One right thigh a year is needed for an air-driven figure; it links a hip that is clamped by hand to a free knee. Measure from the hip axis, at the plane where the hip's 1 mm friction washer ends. Through that washer come a 9.95 mm spigot that reaches 4 mm past the plane, and a 3 mm stop pin at 7.5 mm radius that reaches 3 mm past it; the pin must allow 77° of travel, half to each side of the line from hip to knee. An M5 screw clamps from outside with 5 kN. The knee axis is parallel, 93.5 mm below; the flange of the bush beside the shank bears in the same plane, and the screw leaves 11.8 mm for the thigh between two flanged bushes with 8 mm bodies. A cylinder's eye, 9.6 mm wide with its washers, sits 5 mm outward of the plane, 24 mm below the hip and 22 mm behind it. Two cheeks hold it, on two M3 bolts and two 2 mm dowels that pass through both, and it pushes with 51 N.

Both joints bear in one plane, so a single turned 20 mm bar with milled flats serves. The material is 6061-T6.

The upper 51.5 mm becomes a tongue 10 mm thick. That is the width of the cylinder's eye with its washers plus 0.4 mm of play, so flat cheeks bolt straight onto it.

The hip bore is 5.2 mm deep for 4 mm of spigot. The spigot never bottoms, and the whole clamp force goes through the friction washer. The 4.8 mm web left under the screw sees 5,000 N / (π × 10 × 4.8) = 33 MPa in shear. The arc groove is 3.2 mm wide and 3.5 mm deep, which lets the stop pin run free. It leaves only about 0.9 mm of wall to the spigot bore, and 0.6 mm at the mouth, where the bore has its 0.3 mm lead-in: the piece's thinnest wall. Next comes the 0.75 mm between the tip of the lower centre hole and the bush bore.

At the knee a 14 mm spot face sets the hub to 11.8 mm, with a reamed 8 mm bore for the bushes.

CAD program (CadQuery, mm):

```python
"""Right thigh.

The origin lies on the hip axis, in the middle of the tongue. The brief's plane is x = +5,
outward is -x, behind is +y and up is +z.
"""

import math
import cadquery as cq

BAR_D = 20  # the thigh is turned to this
BAR_EDGE = 0.8  # chamfer on the bars' ends
CENTRE_D, CENTRE_DEPTH, CENTRE_MOUTH = 2.5, 5, 4  # 60 degree centre holes
LEAD = 0.3  # lead-in of bores and dowel holes
CLEAR = {3: 3.4, 5: 5.5}  # clearance holes
PAST = 30  # how far a cut runs past the bar
PIVOT_LONG = 16
PIVOT_PILOT = 2
BUSH_OD = 8
FLANGE_T = 1
END_PLAY = 0.2
HUB = PIVOT_LONG - PIVOT_PILOT - 2 * FLANGE_T - END_PLAY  # the thigh's thickness between its bushes
HUB_FACE_D = 14  # spot face under a bush's flange
DOWEL_D = 3
THIGH_LONG = 93.5
THIGH_TOP = 14.5
THIGH_END = 104
TONGUE, TONGUE_END, THIGH_LAP_FROM = 5, 37, 72
HIP_SPIGOT_D = 10
HIP_BORE_DEPTH = 5.2
HIP_SPAN, HIP_PIN_R, GROOVE_W, GROOVE_DEPTH = (15, 92), 7.5, 3.2, 3.5
HIP_GROOVE_ARC = HIP_SPAN[1] - HIP_SPAN[0] - math.degrees((GROOVE_W - DOWEL_D) / HIP_PIN_R)
CHEEK_Z = 24
CHEEK_BOLTS = (-4.5, 3)
CHEEK_DOWEL_D = 2
CHEEK_DOWEL_OFF = 3


def flat(side, height, start, end):
    """What is milled off the bar's +x or -x side (1 or -1), down to that height over the axis, from z = start to end."""
    return cq.Workplane("XY", origin=(side * (height + PAST / 2), 0, start)).box(
        PAST, 2 * PAST, end - start, centered=(True, True, False)
    )


def centre_hole(z):
    """A centre hole, drilled upward from z."""
    r, mouth = CENTRE_D / 2, CENTRE_MOUTH / 2
    outline = [
        (0, 0),
        (mouth, 0),
        (r, (mouth - r) / math.tan(math.radians(30))),
        (r, CENTRE_DEPTH),
        (0, CENTRE_DEPTH + 0.3 * CENTRE_D),
    ]
    return cq.Workplane("XZ", origin=(0, 0, z)).polyline(outline).close().revolve(360, (0, 0), (0, 1))


def stop_groove(face, radius, middle, arc):
    """The groove for a stop pin, about the origin of a plane that faces out of the piece."""

    def at(r, angle):
        return r * math.cos(math.radians(angle)), r * math.sin(math.radians(angle))

    inner, outer = radius - GROOVE_W / 2, radius + GROOVE_W / 2
    start, end = middle - arc / 2, middle + arc / 2
    return (
        cq.Workplane(face)
        .moveTo(*at(outer, start))
        .threePointArc(at(outer, middle), at(outer, end))
        .tangentArcPoint(at(inner, end), relative=False)
        .threePointArc(at(inner, middle), at(inner, start))
        .tangentArcPoint(at(outer, start), relative=False)
        .close()
        .extrude(-GROOVE_DEPTH)
    )


# The turned blank
thigh = (
    cq.Workplane("XY", origin=(0, 0, -THIGH_END))
    .circle(BAR_D / 2)
    .extrude(THIGH_END + THIGH_TOP)
    .faces("<Z or >Z")
    .edges()
    .chamfer(BAR_EDGE)
    .cut(centre_hole(-THIGH_END))
)

# The tongue, the lap and the spot face at the hub
for side in (1, -1):
    thigh = thigh.cut(flat(side, TONGUE, -TONGUE_END, THIGH_TOP))
thigh = thigh.cut(flat(1, TONGUE, -THIGH_END, -THIGH_LAP_FROM))
thigh = thigh.cut(
    cq.Workplane("YZ", origin=(TONGUE - HUB, 0, -THIGH_LONG)).circle(HUB_FACE_D / 2).extrude(-PAST)
)

# The reamed bore for a pair of bushes, with a lead-in at each end
inside = cq.Workplane("YZ", origin=(TONGUE, 0, 0))
thigh = (
    thigh.copyWorkplane(inside)
    .pushPoints([(0, -THIGH_LONG)])
    .hole(BUSH_OD)
    .edges("%CIRCLE")
    .filter(lambda e: abs(e.radius() - BUSH_OD / 2) < 1e-4)
    .chamfer(LEAD)
)

# The hip's bore and screw hole, and the groove for its stop pin
thigh = (
    thigh.copyWorkplane(inside)
    .pushPoints([(0, 0)])
    .cboreHole(CLEAR[5], HIP_SPIGOT_D, HIP_BORE_DEPTH)
    .edges(cq.selectors.NearestToPointSelector((TONGUE, 0, 0)))
    .chamfer(LEAD)
    .cut(stop_groove(inside.plane, HIP_PIN_R, -90, HIP_GROOVE_ARC))
)

# The cheek's bolts and dowels
thigh = (
    thigh.copyWorkplane(inside)
    .pushPoints([(y, -CHEEK_Z) for y in CHEEK_BOLTS])
    .hole(CLEAR[3])
    .copyWorkplane(inside)
    .pushPoints([(sum(CHEEK_BOLTS) / 2, k * CHEEK_DOWEL_OFF - CHEEK_Z) for k in (-1, 1)])
    .cskHole(CHEEK_DOWEL_D, CHEEK_DOWEL_D + 2 * LEAD, 90)
)

result = thigh
```
